Cans and bottles in our vending robot have all sorts of bottoms. Design the loose holder that each one stands in, from the tray to the customer's hand.

Everything is centred on the item. The tray's pocket is 76 mm across inside a lip 6 mm high. Its floor has a slot 38 mm wide. A fork 32 mm wide comes up through the slot and lifts holder and item; a tab on its end rises 39.5 mm from the centre. On the lift, a guide of 76 mm bore stands round the holder on three sides.

Items: cans of 66 mm, and bottles up to 70 mm with five feet on a 46 mm circle, 0.8 kg at most. Customers lift the item out, and the holder goes back empty. It must not collect spilled drink, and it gets washed. Each robot has 24: 9,600 a year.

A bottle's feet stand wider than the fork, so what is needed is a flat floor under them: a shallow cup. At 9,600 a year it is injection moulded, in PP, which withstands washing and knocks.

The diameters leave little freedom. The outside is 73.5 mm at the base and 74.7 at the rim, inside the 76 mm pocket and guide. A wall of 1.2 mm then leaves 71.1 mm inside at the floor, about half a millimetre round a 70 mm bottle. The taper is 1° of draft, so the cup leaves its mould and an item drops in easily.

The floor is 1.5 mm thick and bridges the 38 mm slot. An 8 mm hole in its middle drains the cup when it stands empty over the slot, but not under a can: a can's foot is a closed ring round the hole, and up to 25 ml of spilled drink would stay outside it. So the floor has six more holes, of 6 mm, evenly spaced on a 62 mm circle. They lie outside the can's foot, and however the cup is turned, at least two of them are over the slot. At the carousel's left and right, the outermost of them drip beside the drip tray below, so the robot's floor plate needs wiping after a spill. The cup is 35 mm high, and its lower edge is rounded by 1 mm.

The model, in OpenSCAD:

```openscad
// Item carrier.

$fn = 180;

CARRIER = [73.5, 35];  // diameter at the foot, height
CARRIER_WALL = 1.2;
CARRIER_FLOOR = 1.5;
CARRIER_DRAIN = 8;
OUTER_DRAINS = [6, 6, 62];  // their number, diameter and circle, outside a can's foot
DRAFT = 1;  // degrees
eps = 0.01;

// A solid cup shape of radius r at its foot, with a rounded lower edge and drafted sides.
module turned(r, height, radius) {
    steps = 16;
    x = r - radius * tan((90 - DRAFT) / 2);
    rotate_extrude()
        polygon(concat(
            [[0, 0]],
            [for (i = [0 : steps])
                let (a = -90 + i * (90 - DRAFT) / steps)
                [x + radius * cos(a), radius + radius * sin(a)]],
            [[r + height * tan(DRAFT), height], [0, height]]
        ));
}

// Holes along z, through the floor.
module holes(d, points) {
    for (p = points)
        translate([p[0], p[1], -eps])
            cylinder(d = d, h = CARRIER_FLOOR + 2 * eps);
}

// The inside of a carrier, with one degree of draft, or the same run on over its rim.
module carrier_room(over = 0) {
    translate([0, 0, CARRIER_FLOOR])
        turned(CARRIER[0] / 2 - CARRIER_WALL, CARRIER[1] - CARRIER_FLOOR + over, 0.6);
}

// A flat-bottomed cup that bridges the slot and the fork, whatever feet the item has.
// It rides up with the item, and is put back empty.
module item_carrier() {
    count = OUTER_DRAINS[0];
    drain = OUTER_DRAINS[1];
    circle_d = OUTER_DRAINS[2];
    difference() {
        turned(CARRIER[0] / 2, CARRIER[1], 1);
        carrier_room(1);
        holes(CARRIER_DRAIN, [[0, 0]]);
        for (k = [0 : count - 1])
            rotate([0, 0, k * 360 / count])
                holes(drain, [[circle_d / 2, 0]]);
    }
}

item_carrier();
```
